A steel ring round a turret is pulled against a rubber buffer by a spring. One pin on the ring, 60 a year, has to meet that buffer.

- Datum: the pin's axis where it leaves the ring's outer face, at radius 58.5 from the turret's axis; it points straight outward.
- Ring: wall 5 mm thick, with a radial M4 × 0.5 thread right through. Turret parts pass just inside, so nothing may project there.
- Buffer: an upright polyurethane cylinder, 16 across. Its axis is 19.7 mm out and 11 mm to the side; it reaches from 3.5 below the pin's axis to 4 above.
- Spring torque on the ring: 0.63 N m.
- The pin must be fitted from outside, with the ring in place.

The buffer's face is 11 − 8 = 3 mm from the pin's axis, so the pin is 6 mm across. That also keeps it within the buffer's height.

It is 22.5 mm long, which carries it 2.8 mm past the point of contact. The force there is 0.63 N m / 78.2 mm = 8.1 N. The weakest section is the thread's 3.3 mm relief: 8.1 × 19.7 / 3.5 mm³ = 46 MPa, which 303 stainless bears easily.

The 6 mm body forms a shoulder that tightens against the ring, so the thread is not left to rock. The stud is 5 mm long and ends flush with the ring's inside.

Everything is turned from bar in one direction. A slot 1 mm wide and 1.2 deep in the outer end takes a screwdriver, the only tool that has to reach it.

The part in OpenSCAD (millimetres):

```openscad
// Ring pin.

$fn = 96;
eps = 0.01;

RING_R = [53.5, 58.5];
RING_PIN_D = 6;
RING_PIN_END = 81;
RING_STUD = [4, 5];  // diameter, length
RING_PITCH = 0.5;
DRIVER_SLOT = [1, 1.2];  // wide, deep

across = RING_PIN_D;
long = RING_PIN_END - RING_R[1];
d = RING_STUD[0];
deep = RING_STUD[1];

// Revolves [diameter, z] corners about z.
module turned(profile) {
    rotate_extrude()
        polygon([for (c = profile) [c[0] / 2, c[1]]]);
}

// Corners of a turned thread, from its relief at the shoulder to its chamfered tip.
function stud(d, shoulder, tip, pitch) =
    let (
        way = tip > shoulder ? 1 : -1,
        root = d - 1.4 * pitch,
        relief = shoulder + way * 2 * pitch
    )
    [[root, shoulder], [root, relief], [d, relief], [d, tip - way * 0.7 * pitch], [root, tip]];

difference() {
    turned(concat(
        [[0, long], [across - 0.6, long], [across, long - 0.3], [across, 0]],
        stud(d, 0, -deep, RING_PITCH),
        [[0, -deep]]
    ));

    translate([-across, -DRIVER_SLOT[0] / 2, long - DRIVER_SLOT[1]])
        cube([2 * across, DRIVER_SLOT[0], DRIVER_SLOT[1] + eps]);
}
```
